This part, 50,000 a year, holds a sprayer's felt wick, which users change by hand. Datum: bottle axis, sealing plane z = 0, y back, in mm.
- Wick: 4 x 4, foot at z = -40.7. At the top it turns forward to a spray disc at y = -6.5, z = 15.1. The underside of its nose is at z = 9.9.
- A coil spring, 3.2 across, 0.2 wire, pushes the nose forward with 0.36 N. It acts at z = 15.1, from y = 5 to 0.2.
- Socket above: 7.8 x 10.4, narrowing upwards by 0.6° a side, centred on y = 1.1, 19.2 high. At its foot a trapezoid recess, 10.6 in front, 9.2 behind, 10.4 deep, 1.4 high. Ledges 0.7 deep in both side walls face up at z = 16.5. The front wall is open for the nose from z = 9.6 up, 4.8 wide; below, a ramp 4.5 wide, from y = -7.3 at z = 0 to y = -4 at z = 5.1, eases the nose back on its way in.
- Gasket from z = 0 to -4, bore 7.5; it comes out with this part.
- Bottle neck: bore 16, below z = -1.5.
- It must fit one way only, click home and pull out without tools.

Snap arms that live in fragrance suggest polypropylene, moulded and parted along the tube's axis.

The trapezoid key, 10.2 mm in front and 8.8 mm behind, enters one way only and is also the stop. Above it, slits leave two arms 4 mm wide and about 1.4 mm thick. Their barbs catch 0.4 mm deep. Over 8.8 mm of length that strains the arms by 1.5 × 1.4 × 0.4/8.8² = 1.1%, which polypropylene bears many times. The barbs are sloped on both sides, so a firm pull frees the tube.

The bore narrows to a 3.8 mm square waist at z = -6. It grips the wick by 0.1 mm a side; above it the felt is free to bend. A rest at z = 9.9 sets the nose's height, and a rear post with a 1.1 mm peg backs the spring.

Below the key the stem is 8 mm round, so it stretches the gasket's bore. A 9.4 mm collar keeps the gasket on when the tube is pulled out.

CAD program (FreeCAD, mm):

```python
"""Wick tube. The origin is on the bottle's axis, 21.6 above the sealing plane, which is ROOF_Z here; y points back.
TANK_H, LIP_Z, HEAD_Z and STUB_Z count from the floor under the bottle."""

import FreeCAD as App
import Part
from FreeCAD import Vector
import math

TANK_H = 29
FINISH_H = 16.4
LIP_Z = TANK_H + FINISH_H
HEAD_Z = 68.5
RIB_DRAFT = 0.6
LEAD_IN = 0.3
PLAY = 0.1
ROOM = 0.3
MOUTH_Z = -6.5
GASKET_T = 2
GASKET_SQUEEZE = 0.5
GASKET_HUB_H = 2
ROOF_Z = LIP_Z + GASKET_T - GASKET_SQUEEZE - HEAD_Z
WICK_T = 4
HEEL_Y = 0.2
STEP_Z = MOUTH_Z - 5.2  # where the wick's nose rests on the tube
PRESSER_D = 3.2
PRESSER_WIRE = 0.2
PRESSER_L = 4.8
PEG_L = 1.1
HOLDER_W = 7.4
HOLDER_DEPTH = 10
HOLDER_Y = 1.1
HOLDER_R = 2.4
HOLDER_TOP_Z, CHANNEL_W, CHANNEL_Y = MOUTH_Z + 3.7, 4.5, (-2.6, 3.8)
ARM_Y, ARM_ROOT_Z, BARB, BARB_Z = (-1.5, 2.5), -13.5, 0.6, -5.2  # two snap arms; each catches 0.4 deep
KEY_FRONT, KEY_REAR, KEY_R, KEY_H = 10.2, 8.8, 2, 1.4
WAIST_W, WAIST_DEPTH, BORE_R, COLLAR_D, COLLAR_H = 3.8, 6, 1, 9.4, 2.5
STUB_D, STUB_TIP_D, STUB_TIP_H, STUB_Z = 8, 6.8, 1.2, 18.8  # the tube's end inside the bottle
SOCKET_TOP_Z = HOLDER_TOP_Z + 0.4


def lean(length, angle=RIB_DRAFT):
    """What a face with draft gains over that length."""
    return abs(length) * math.tan(math.radians(angle))


def outline(points):
    """A closed polygon through the points."""
    return Part.makePolygon(points + points[:1])


def rounded_rectangle(width, depth, radius, z, y=0):
    """A level outline with round corners, centred on (0, y, z)."""
    dx, dy = width / 2 - radius, depth / 2 - radius
    corners = [(dx, dy, 0), (-dx, dy, 90), (-dx, -dy, 180), (dx, -dy, 270)]
    arcs = [Part.makeCircle(radius, Vector(cx, y + cy, z), Vector(0, 0, 1), a, a + 90) for cx, cy, a in corners]
    edges = []
    for arc, following in zip(arcs, arcs[1:] + arcs[:1]):
        edges += [arc, Part.makeLine(arc.Vertexes[-1].Point, following.Vertexes[0].Point)]
    return Part.Wire(edges)


def grown(points, gap):
    """The corners of a counterclockwise polygon, with every side moved out by the gap."""
    corners = []
    for i, (u, v) in enumerate(points):
        before, after = points[i - 1], points[(i + 1) % len(points)]
        n1 = Vector(v - before[1], before[0] - u, 0).normalize()
        n2 = Vector(after[1] - v, u - after[0], 0).normalize()
        move = (n1 + n2) * (gap / (1 + n1.dot(n2)))
        corners.append((u + move.x, v + move.y))
    return corners


def half_section(points):
    """A closed outline of (radius, z), to be revolved about Z."""
    return Part.Face(outline([Vector(r, 0, z) for r, z in points]))


def key():
    """The trapezoid that lets the wick tube in one way only, and stops it."""
    front, rear, deep = KEY_FRONT / 2, KEY_REAR / 2, HOLDER_DEPTH / 2
    points = [(-front, -deep), (front, -deep), (rear, deep), (-rear, deep)]
    solid = Part.Face(outline([Vector(x, HOLDER_Y + y, ROOF_Z) for x, y in points])).extrude(Vector(0, 0, KEY_H))
    solid = solid.makeFillet(KEY_R, [e for e in solid.Edges if e.BoundBox.ZLength > KEY_H / 2])
    return solid.makeChamfer(LEAD_IN, [e for e in solid.Edges if e.CenterOfMass.z > ROOF_Z + KEY_H - 0.01])


def holder(top_z):
    """The wick tube's upper part as a solid with draft."""
    sections = []
    for z in (ROOF_Z + KEY_H - LEAD_IN, top_z):
        grow = -lean(z - ROOF_Z - KEY_H + LEAD_IN)
        sections.append(rounded_rectangle(HOLDER_W + 2 * grow, HOLDER_DEPTH + 2 * grow, HOLDER_R + grow, z, HOLDER_Y))
    return Part.makeLoft(sections, True, True)


TUBE_END_Z, WAIST_Z, POST_Y = STUB_Z - HEAD_Z, ROOF_Z - WAIST_DEPTH, HEEL_Y + PRESSER_L


def tube_bore(side):
    """Above (1) or below (-1) the waist that grips the wick; above it, the wick is free to bend."""
    waist = rounded_rectangle(WAIST_W, WAIST_W, BORE_R, WAIST_Z)
    if side < 0:
        grow = lean(WAIST_Z - TUBE_END_Z)
        end = rounded_rectangle(WAIST_W + 2 * grow, WAIST_W + 2 * grow, BORE_R + grow, TUBE_END_Z)
        return Part.makeLoft([waist, end], True, True)
    throat = Part.makeLoft([waist, rounded_rectangle(WICK_T + 0.3, WICK_T + 1, BORE_R, ROOF_Z + KEY_H)], True, True)
    width, depth = CHANNEL_W - lean(ROOF_Z), CHANNEL_Y[1] - CHANNEL_Y[0] - lean(ROOF_Z)
    height = SOCKET_TOP_Z - ROOF_Z
    sections = []
    for rise in (0, height):
        grow = lean(rise)
        sections.append(rounded_rectangle(width + 2 * grow, depth + 2 * grow, 0.4 + grow, ROOF_Z + KEY_H + rise, sum(CHANNEL_Y) / 2))
    return throat.fuse(Part.makeLoft(sections, True, True))


def tube_slits():
    """Cuts across the tube's upper part that leave a rest for the wick's nose, two snap arms and the spring's post."""
    front, rear, seat = CHANNEL_Y[0] - PLAY, CHANNEL_Y[1] + PLAY, PRESSER_D / 2 + 0.2
    profiles = [
        [(-HOLDER_DEPTH, STEP_Z), (front, STEP_Z), (front, ARM_ROOT_Z), (ARM_Y[0], ARM_ROOT_Z), (ARM_Y[0], 0), (-HOLDER_DEPTH, 0)],
        [(ARM_Y[1], ARM_ROOT_Z), (rear, ARM_ROOT_Z), (rear, STEP_Z + 2), (POST_Y, MOUTH_Z - seat), (POST_Y, MOUTH_Z + seat),
         (HOLDER_DEPTH, MOUTH_Z + seat), (HOLDER_DEPTH, 0), (ARM_Y[1], 0)],
    ]
    slits = []
    for points in profiles:
        middle = outline([Vector(0, y, z) for y, z in points])
        for x in (-HOLDER_W, HOLDER_W):
            end = outline([Vector(x, y, z) for y, z in grown(points, lean(x))])
            slits.append(Part.makeLoft([middle, end], True, True))
    return slits


top, slits, upper, lower = holder(HOLDER_TOP_Z), tube_slits(), tube_bore(1), tube_bore(-1)
stub, collar_z = STUB_D / 2, ROOF_Z - GASKET_T - GASKET_HUB_H
arm = HOLDER_W / 2 - lean(BARB_Z - ROOF_Z - KEY_H)

tube = half_section([(0, TUBE_END_Z), (STUB_TIP_D / 2, TUBE_END_Z), (STUB_TIP_D / 2, TUBE_END_Z + STUB_TIP_H), (stub, TUBE_END_Z + STUB_TIP_H), (stub, collar_z - COLLAR_H),
                     (COLLAR_D / 2, collar_z - 0.6), (COLLAR_D / 2, collar_z), (stub, collar_z), (stub, ROOF_Z), (0, ROOF_Z)]).revolve(Vector(0, 0, 0), Vector(0, 0, 1), 360)  # the gasket sits between the collar and the key
tube = tube.fuse(key()).removeSplitter()
tube = tube.fuse(top).removeSplitter()

# barbs
points = [(arm - 0.3, BARB_Z), (arm, BARB_Z), (arm + BARB, BARB_Z + 0.5), (arm + BARB, BARB_Z + 0.8), (arm - 0.1, HOLDER_TOP_Z), (arm - 0.3, HOLDER_TOP_Z)]
barb = Part.Face(outline([Vector(x, ARM_Y[1] + ROOM, z) for x, z in points])).extrude(Vector(0, -(ARM_Y[1] - ARM_Y[0] + 2 * ROOM), 0))
tube = tube.fuse([barb, barb.mirror(Vector(0, 0, 0), Vector(1, 0, 0))]).removeSplitter()
tube = tube.cut(slits)

# the spring's peg
peg = Part.makeCone(PRESSER_D / 2 - PRESSER_WIRE, PRESSER_D / 2 - PRESSER_WIRE - 0.2, PEG_L + PLAY,
                    Vector(0, POST_Y + PLAY, MOUTH_Z), Vector(0, -1, 0))
tube = tube.fuse(peg).removeSplitter()
tube = tube.cut(upper).cut(lower)

result = tube.removeSplitter()
Part.show(result)
```
